Where an upright copper bar, 60.3 mm wide, meets a level main bar of a 1,250 A switchboard, two M12 bolts of class 8.8 clamp them, put in from the rear; no spanner reaches the front, so a part there must take both threads and press the copper together. Measured from the joint's middle, the bolts stand 13 mm left and 11 mm down, and 13 mm right and 11 mm up; they reach 18 mm out of the copper, which is flat from 34 mm below the middle to its end 30 mm above. Each bolt may pull with 84 mm² x 580 MPa x 0.75 = 37 kN, the room is dry, and six joints in each of 200 switchboards need 1,200 pieces a year.

Two loose nuts would need a spanner where none fits. One plate with both threads can't turn once both bolts have caught, so the joint is tightened from the rear alone.

It is sawn from bright flat bar, 50.8 x 12.7 mm, in C45 steel. The 12.7 mm gives the thread more depth than a standard M12 nut, which is 10.8 mm high, and the bolts still come through by 5 mm.

The length of 64 mm covers the copper's whole width, and the height of 50.8 mm stays on its flat part. So the plate bears on about 2,780 mm², where two 29 mm washers would give 1,030. That spreads the pull of the bolts over the soft copper.

The plate is deburred, so that no edge digs into the bar, and zinc-plated against rust.

The part in CadQuery (millimetres):

```python
"""Bus nut plate. Spreads the pressure of a joint's two bolts, and needs no spanner where no hand reaches."""

import cadquery as cq

BAR_W = 50.8
BUS_BOLTS = ((-13, -11), (13, 11))
NUT_PLATE_L = 64

# length along x, height, thickness, thread, holes
length, height, t, d, bolts = NUT_PLATE_L, BAR_W, 12.7, 12, BUS_BOLTS

result = (
    cq.Workplane("XZ")
    .rect(length, height)
    .pushPoints(bolts)
    .circle(d / 2)
    .extrude(-t)
)
```
